The rod joins a small air piston to the crosshead that drives two gripper jaws. Heights are from its lower end.

- Crosshead socket: the rod's end is tightened on its floor. Thread M7 × 0.75 from 1.15 to 6.1 mm; above it an 8 mm pilot up to 9.5 mm.
- An M4 adjusting screw stands up inside the rod, to 20.4 mm.
- Piston: underside at 49.64 mm, with a centring pip of 5.47 × 1.2 mm. An M3 screw comes down through it and reaches 7.2 mm into the rod. An O-ring 3 × 1 under the pip must be squeezed to 0.8 mm.
- Guide: bronze, 8 mm bore. A polyurethane lip seal for an 8 mm rod is pushed on from the top.
- Load 464 N pull, 400 N push; stroke 21.2 mm; 6.5 bar.
- 3 million cycles in workshop air. 1,000 rods a year.

The seal and the bronze guide decide the surface: hard, ground and free of rust. Stainless 420 can be hardened, so the rod is turned from both ends, induction-hardened where it runs, and ground to 7.97 mm.

Strength is no problem. The weakest section under the pull is the 6 mm relief behind the thread, hollowed to 4.2 mm for the adjusting screw. Its 14.4 mm² carry 464 N at 32 MPa.

The nose bears on the socket's floor, and the ground diameter just above the thread enters the pilot. The thread therefore only pulls. The pilot centres the rod, but its 0.03 mm of play over some 2 mm of length would let it lean by almost 1°. The nose on the floor is what keeps the rod straight, so its face must be square to the ground diameter.

The hollow ends at 21 mm and the M3 hole starts well above it, so solid metal keeps air from leaking down the rod. At the top, a 5.5 mm seat 2 mm deep centres the piston's pip and leaves 0.8 mm under it for the O-ring. A 20° taper, 1.4 mm long, opens the lip seal as it is pushed on.

The model, in build123d:

```python
"""Piston rod."""

import math
from build123d import *

Z_JOINT = 58
EDGE = 0.3
BURR = 0.15
PITCH = {2.5: 0.45, 3: 0.5, 4: 0.7, 5: 0.8, 7: 0.75}  # ISO 261: coarse threads, and M7 fine
BORE_H = 48.8
PIVOT_X, PIVOT_DROP = 22, 22.5
Z_PIVOT = Z_JOINT - PIVOT_DROP
OVERCLOSE = 2
CRANK_R, CRANK_ANGLE = 9.5, 114
LINK_L = 12.55
PIN_X = 6


def toggle(opening):
    """At this jaw angle: the height of the crosshead's pins over the pivots, and the link's slope."""
    crank = math.radians(CRANK_ANGLE + opening)
    slope = math.acos((PIVOT_X + CRANK_R * math.cos(crank) - PIN_X) / LINK_L)
    return CRANK_R * math.sin(crank) - LINK_L * math.sin(slope), math.degrees(slope)


PIN_RISE, LINK_SLOPE = toggle(-OVERCLOSE)
Z_PINS = Z_PIVOT + PIN_RISE
NUT_TOP = 8.2  # height of the socket's floor over the crosshead's pins
PISTON_GAP = 0.3  # to the floor of the bore
Z_PISTON = Z_JOINT + BORE_H - PISTON_GAP
PISTON_H = 6
PISTON_SCREW_M = 3
PIP_SEAT_D, PIP_H = 5.5, 1.2  # the pip centres the piston in the rod's end, and squeezes the O-ring there
ROD_SIZE = 8
ROD_D = ROD_SIZE - 0.03  # f8, for the seal
Z_ROD = Z_PINS + NUT_TOP
ROD_L = round(Z_PISTON - PISTON_H - Z_ROD, 2)
ROD_LEAD, ROD_TAPER = 1.4, 0.5  # 20 degree lead-in for the seal: length, depth
ROD_RING_GAP = 0.8
PIP_SEAT_H = PIP_H + ROD_RING_GAP
ROD_TOP_THREAD, ROD_TOP_DRILLED = 8.2, 9.7
ROD_M, ROD_NOSE_D, ROD_NOSE_L, ROD_THREAD_END, ROD_SHOULDER = 7, 6, 2.3, 5.8, 7.3  # the relief behind the thread has the nose's diameter
ROD_HOLLOW_D, ROD_HOLLOW_H = 4.2, 21  # room for the adjusting screw
DOWN = (Align.CENTER, Align.CENTER, Align.MAX)
UNDER = Plane(origin=(0, 0, 0), x_dir=(1, 0, 0), z_dir=(0, 0, -1))


def sunk_hole(d, depth, edge=EDGE):
    """A hole with a chamfered mouth, at each of the current locations."""
    Cylinder(d / 2, depth, align=DOWN, mode=Mode.SUBTRACT)
    Cone(d / 2, d / 2 + edge, edge, align=DOWN, mode=Mode.SUBTRACT)


def tapped_hole(size, thread, drilled):
    """A thread at its major diameter, and the core hole under it."""
    sunk_hole(size, thread, BURR)
    Cylinder((size - PITCH[size]) / 2, drilled, align=DOWN, mode=Mode.SUBTRACT)


nose, thread = ROD_NOSE_D / 2, ROD_M / 2
with BuildPart() as rod:
    with BuildSketch(Plane.XZ) as section:
        Polygon((0, 0), (nose, 0), (nose, ROD_NOSE_L), (thread, ROD_NOSE_L + thread - nose), (thread, ROD_THREAD_END), (nose, ROD_THREAD_END), (nose, ROD_SHOULDER),
                (ROD_D / 2, ROD_SHOULDER), (ROD_D / 2, ROD_L - ROD_LEAD), (ROD_D / 2 - ROD_TAPER, ROD_L), (0, ROD_L), align=None)
        chamfer([section.vertices().sort_by_distance(corner)[0] for corner in ((nose, 0), (ROD_D / 2, ROD_SHOULDER))], BURR)
    revolve(axis=Axis.Z)
    with Locations((0, 0, ROD_L)):
        sunk_hole(PIP_SEAT_D, PIP_SEAT_H, BURR)
        tapped_hole(PISTON_SCREW_M, ROD_TOP_THREAD, ROD_TOP_DRILLED)
    with Locations(UNDER):
        sunk_hole(ROD_HOLLOW_D, ROD_HOLLOW_H, BURR)

result = rod.part
```
